This gear drives a robot joint's reducer from a servo motor's 35 mm shaft. Lengths run forward from its rear face.

- Teeth from 113 to 152: 26, module 1.5, 20°, profile shift -0.2, 0.1 mm backlash.
- A 30 g6 journal runs in the reducer's bearing, from 161 to 183, and enters it blind.
- The shaft's end stands 36 deep and must fix the gear's position.
- A slit bush round the shaft, tapered 1:12 on diameter, 48 mm at the rear face and 30 deep, centres and drives the gear. Four M6 screws on a 58 mm circle, the first 45° from the shaft's key, draw it in, reaching 10 deep. To free the taper, two M6 bolts in the bush's collar push on the gear's rear face, on the same circle between the screws.
- A set screw, 11 from the rear face, must reach the shaft's key through the bush.
- Peak torque 69 N m, both ways, 2,000 rpm, in oil.
- Dealers fit and remove it; 3,000 a year.

At peak the teeth carry 69 N m / 19.5 mm = 3.5 kN. If one mesh takes it all on the 33 mm of full-height tooth, root bending is about 3,540 / (33 × 1.5 × 0.30) = 240 MPa. Carburised 16MnCr5 resists wear and carries that, but only with rounded tooth roots. A sharp corner could double the stress, to some 480 MPa, and crack as the torque reverses. So each corner has a 0.5 mm radius, which ends 17.7 mm from the axis, below the base circle at 18.3 mm, and leaves the working flanks whole. Teeth and journal are hardened, then ground.

The hub is 70.5 mm across to hold the draw screws outside the taper, but the neck is only 34.5 mm, where torsion is 9 MPa. Turned from bar, a 2 kg part would start as 6 kg, so the blank is forged, with a cone joining hub and neck.

The tapered bore ends at 36 mm on a shoulder, which stops the shaft's end and so places the teeth. A 24 mm pocket beyond it is vented by a cross hole, because the bore is blind. The draw threads are 13.5 mm deep, leaving travel for tightening.

The journal's tip narrows to 25 mm over 4.5 mm to find its bearing, and the tooth ends are bevelled to enter mesh.

The part in build123d (millimetres):

```python
"""Pinion. z = 0 is its rear face, and forward is -z."""

import math
from build123d import *

LEAD_IN = 0.5
PITCH = {2.5: 0.45, 3: 0.5, 4: 0.7, 5: 0.8, 6: 1, 8: 1.25}
SHAFT_D = 35
SHAFT_OUT = 79
RELIEF_W, RELIEF_DEPTH, CENTRE_D = 2, 0.3, 6
COLLAR_Z = -26  # from the motor's flange, like PINION_Z and SHAFT_OUT
COLLAR_T = 11.5
COLLAR_GAP = 5.5
DRAW_R = 29
DRAW_A = 45
DRAW_THREAD = 13.5
TAPER_D = 48
TAPER = 1 / 12
SET_SCREW_AT = 11
PINION_Z = COLLAR_Z - COLLAR_T - COLLAR_GAP
HUB_D, HUB_LEN, CONE_END, NECK_D = 70.5, 19, 88, 34.5
TEETH, MODULE, SHIFT, BACKLASH, PRESSURE_ANGLE = 26, 1.5, -0.2, 0.1, 20
TEETH_FROM, TEETH_TO, TOOTH_BEVEL = 113, 152, (3, 1.7)
TIP_D = MODULE * (TEETH + 2 + 2 * SHIFT)
ROOT_D = TIP_D - 4.5 * MODULE
ROOT_FILLET = 0.5  # a sharp root would crack under the reversing load
STEP_D, STEP_END = 34, 158.5
JOURNAL_D, PINION_LEN, NOSE_D, NOSE_LEN = 30, 187.5, 25, 4.5
JOURNAL_PLAY = 0.015  # 30 g6: it slides into the reducer's bearing
VENT_AT, VENT_THREAD, WITNESS_AT, WITNESS = 42.5, 14, 169.5, (0.6, 0.2)
SEAT_DEPTH = SHAFT_OUT + PINION_Z  # the shaft's end stops here
POCKET_D, POCKET_DEPTH = 24, 48
DOWN = (Align.CENTER, Align.CENTER, Align.MAX)


def tan(degrees):
    return math.tan(math.radians(degrees))


def polar(radius, degrees):
    return radius * math.cos(math.radians(degrees)), radius * math.sin(math.radians(degrees))


def level(z, forward=False):
    """The plane at z, facing +z, or -z when forward."""
    return Plane((0, 0, z), x_dir=(1, 0, 0), z_dir=(0, 0, -1 if forward else 1))


def half_section(points):
    """The sketch of a turned piece from its (radius, z) corners."""
    with BuildSketch(Plane.XZ) as sketch:
        Polygon(*points, align=None)
    return sketch.sketch.faces()[0]


def ring_section(outside, bore, z0, z1):
    return half_section([(bore / 2, z0), (outside / 2, z0), (outside / 2, z1), (bore / 2, z1)])


def drilled(d, depth):
    """A hole down from each active location."""
    Cylinder(d / 2, depth, align=DOWN, mode=Mode.SUBTRACT)


def tapped(m, depth, blind=True):
    """A tapped hole; a blind one is drilled three pitches deeper."""
    drilled(m, depth)
    if blind:
        drilled(m - PITCH[m], depth + 3 * PITCH[m])


def centre_hole(z, way, d=CENTRE_D):
    """The section of a 60 degree centre in the face at z."""
    return half_section([(0, z), (d / 2, z), (0, z + way * d / 2 / tan(30))])


def relief(d, shoulder, way):
    """The section of a grinding relief in diameter d, beside a shoulder."""
    return ring_section(d + 0.2, d - 2 * RELIEF_DEPTH, shoulder, shoulder + way * RELIEF_W)


def taper_r(depth):
    """The radius of the taper at a depth inside the pinion."""
    return (TAPER_D - TAPER * depth) / 2


def pinion_outline():
    """(radius, z) from the tip to the rear face."""
    journal, tip = (JOURNAL_D - JOURNAL_PLAY) / 2, TIP_D / 2
    along, down = TOOTH_BEVEL
    return [(NOSE_D / 2, -PINION_LEN), (journal, NOSE_LEN - PINION_LEN), (journal, -STEP_END),
            (STEP_D / 2 - LEAD_IN, -STEP_END), (STEP_D / 2, LEAD_IN - STEP_END), (STEP_D / 2, -TEETH_TO),
            (tip - down, -TEETH_TO), (tip, along - TEETH_TO), (tip, -TEETH_FROM - along), (NECK_D / 2, 1 - TEETH_FROM),
            (NECK_D / 2, -CONE_END - 2), (HUB_D / 2, -HUB_LEN), (HUB_D / 2, -LEAD_IN), (HUB_D / 2 - LEAD_IN, 0)]


PINION_BORE = [(TAPER_D / 2 + LEAD_IN, 0), (taper_r(LEAD_IN), -LEAD_IN), (taper_r(SEAT_DEPTH), -SEAT_DEPTH), (POCKET_D / 2, -SEAT_DEPTH)]


def tooth_gap():
    """One gap between involute flanks, about x."""
    pitch_r, alpha = MODULE * TEETH / 2, math.radians(PRESSURE_ANGLE)
    base_r = pitch_r * math.cos(alpha)
    width = MODULE * (math.pi / 2 - 2 * SHIFT * math.tan(alpha)) + BACKLASH

    def flank(r, way):
        a = math.acos(min(base_r / r, 1))
        return polar(r, way * math.degrees(width / 2 / pitch_r + math.tan(a) - a - math.tan(alpha) + alpha))

    with BuildSketch(mode=Mode.PRIVATE) as sketch:
        with BuildLine():
            sides = [ThreePointArc(*(flank(r, way) for r in (base_r, pitch_r, TIP_D / 2 + 0.1))) for way in (1, -1)]
            Line(sides[0] @ 1, sides[1] @ 1)
            Polyline(sides[0] @ 0, flank(ROOT_D / 2, 0.85), flank(ROOT_D / 2, -0.85), sides[1] @ 0)
        make_face()
        fillet(sketch.vertices().group_by(Axis.X)[0], ROOT_FILLET)
    return sketch.sketch


gap = tooth_gap()
with BuildPart() as part:
    revolve(half_section([(0, -PINION_LEN), *pinion_outline(), *PINION_BORE, (POCKET_D / 2, -POCKET_DEPTH), (0, -POCKET_DEPTH)]), Axis.Z)
    revolve(relief(JOURNAL_D, -STEP_END, -1), Axis.Z, mode=Mode.SUBTRACT)
    revolve(ring_section(STEP_D, JOURNAL_D - 2 * WITNESS[1], -WITNESS_AT - WITNESS[0], -WITNESS_AT), Axis.Z, mode=Mode.SUBTRACT)
    revolve(centre_hole(-PINION_LEN, 1), Axis.Z, mode=Mode.SUBTRACT)
    with BuildSketch(level(-TEETH_TO)), PolarLocations(0, TEETH):
        add(gap)
    extrude(amount=TEETH_TO - TEETH_FROM + 1, mode=Mode.SUBTRACT)
    with PolarLocations(DRAW_R, 4, DRAW_A):
        tapped(6, DRAW_THREAD)
    with Locations(Plane((HUB_D / 2, 0, -SET_SCREW_AT), z_dir=(1, 0, 0))):
        tapped(6, HUB_D / 2 - SHAFT_D / 2, blind=False)
    with Locations(Plane((HUB_D / 2, 0, -VENT_AT), z_dir=(1, 0, 0))):  # vents the blind bore
        tapped(4, VENT_THREAD, blind=False)
        drilled(4 - PITCH[4], HUB_D / 2)

result = part.part
```
